A moulded cover closes the motor bay in a robot's forearm. Dust must stay out along three sides of its flat rim; another seal does the fourth side, at the end plate. Lengths run from that plate, widths from the bay's centre line.

- The milled land is U-shaped, with straight legs from 50 to 61 mm on each side. At the closed end its corners are centred at 297 mm and ±15 mm, with radii of 35 inside and 46 outside. Across the middle 67 mm of the closed end there is no land: the forearm is hollow there, and the edge of its wall stands 2 mm outside the cover's rim.
- The cover's rim ends 1 mm outside the land and is drawn down to 1.4 mm above it.
- M4 screws pass through at 19, 112, 205 and 298 mm, ±55.5 mm.
- The cover's moulding leaves a stub 12 mm wide on one long edge at 157 mm, reaching 1.5 mm in over the rim.
- The cover comes off for service with the bay facing sideways.
- 2,000 a year.

The cover is plastic and its screws stand 93 mm apart, so a hard gasket would bow it between them. Soft closed-cell foam, 2 mm thick, is pressed to 1.4 mm and seals with little force.

It is die-cut in one piece as a U, 12 mm wide, so there is no joint at the corners. The outer edge is level with the cover's rim, 1 mm outside the land. The eight 4.5 mm screw holes lie within the strip, with more than 3 mm of foam on both sides.

At 157 mm the outer edge steps in by 2 mm over the stub's width. Without that recess the 1.5 mm stub would sit on the foam and lift the cover there.

The foam is self-adhesive. It stays on the forearm when the cover comes off, even with the bay on its side.

As drawn, the closed end is not sealed: it needs a shelf in the forearm before the parts are made. Without one, the foam has nothing under it over 67 mm, and dust enters by the 2 mm slot between the cover and the forearm's wall. The forearm's designer is asked to cast the shelf 7 mm thick and mill it level with the land, from 332 mm to the end of the hollow at 357 mm, and to leave it solid up to the forearm's wall beyond 346 mm. Toward the corners its inner edge follows the land's 35 mm radius, as the foam's does, so that the foam lies on it over its full width.

CAD program (OpenSCAD, mm):

```openscad
// Bay gasket, seen from the cover, with its adhesive face on z = 0. The end plate is at x = 203; y = 0 is the bay's centre line.

$fn = 192;
eps = 0.01;

CLEAR_M4 = 4.5;
SHELL = 3;
GATE_WIDTH = 12;
GATE_RELIEF = 2;

function polar(r, angle, at = [0, 0]) = [at[0] + r * cos(angle), at[1] + r * sin(angle)];

// A bay in an outline's straight edge, which looks toward the angle, for the stub of a gate.
function gate_relief(at, angle) =
    let (corners = [[-GATE_WIDTH, SHELL], [-GATE_WIDTH / 2, -GATE_RELIEF], [GATE_WIDTH / 2, -GATE_RELIEF], [GATE_WIDTH, SHELL]])
    [for (c = corners)
        let (p = polar(c[0], angle + 90, polar(-max(c[1], 0), angle, at)))
        [p[0], p[1], c[1]]];

function inset(outline, by) = [for (c = outline) [c[0], c[1], c[2] - by]];

MOTOR_WALL = 12;
FOAM_T = 2;
WRIST_JOINT = 191;
FOREARM_NOSE = WRIST_JOINT + MOTOR_WALL;
BAY = [[170, -53, 10], [500, -15, 48], [500, 15, 48], [170, 53, 10]];  // the motor bay on the far side
BAY_COVER_TAPS = [for (k = [0:3], side = [1, -1]) [222 + 93 * k, side * 55.5]];
BAY_GATE = [360, BAY[2][1] + BAY[2][2] - 1];

// Circles [x, y, r] in order round the outline; a negative radius makes a hollow.
BAY_GASKET = concat(
    [[FOREARM_NOSE + 1, -61, 1]],
    inset([BAY[1], BAY[2]], 1),
    gate_relief(BAY_GATE, 90),
    [
        [FOREARM_NOSE + 1, 61, 1],
        [FOREARM_NOSE + 1, 51, 1],
        [BAY[2][0], BAY[2][1], -35],
        [BAY[1][0], BAY[1][1], -35],
        [FOREARM_NOSE + 1, -51, 1]
    ]
);

// The direction in which the straight run from circle a to circle b faces.
function normal_angle(a, b) =
    atan2(b[1] - a[1], b[0] - a[0]) - acos((a[2] - b[2]) / norm([b[0] - a[0], b[1] - a[1]]));

// The points of a belt that runs round the circles of an outline.
function belt(outline) =
    let (
        n = len(outline),
        normals = [for (k = [0:n - 1]) normal_angle(outline[k], outline[(k + 1) % n])]
    )
    [for (k = [0:n - 1])
        let (
            circle = outline[k],
            start = normals[(k + n - 1) % n],
            turn = ((normals[k] - start) % 360 + 360) % 360,
            sweep_angle = turn - (circle[2] < 0 ? 360 : 0),
            steps = max(2, ceil(abs(sweep_angle) * $fn / 360))
        )
        for (i = [0:steps]) polar(circle[2], start + sweep_angle * i / steps, circle)];

module flat_piece(outline, thickness, d, points) {
    difference() {
        linear_extrude(thickness)
            polygon(belt(outline));
        for (p = points)
            translate([p[0], p[1], -eps])
                cylinder(d = d, h = thickness + 2 * eps);
    }
}

flat_piece(BAY_GASKET, FOAM_T, CLEAR_M4, BAY_COVER_TAPS);
```
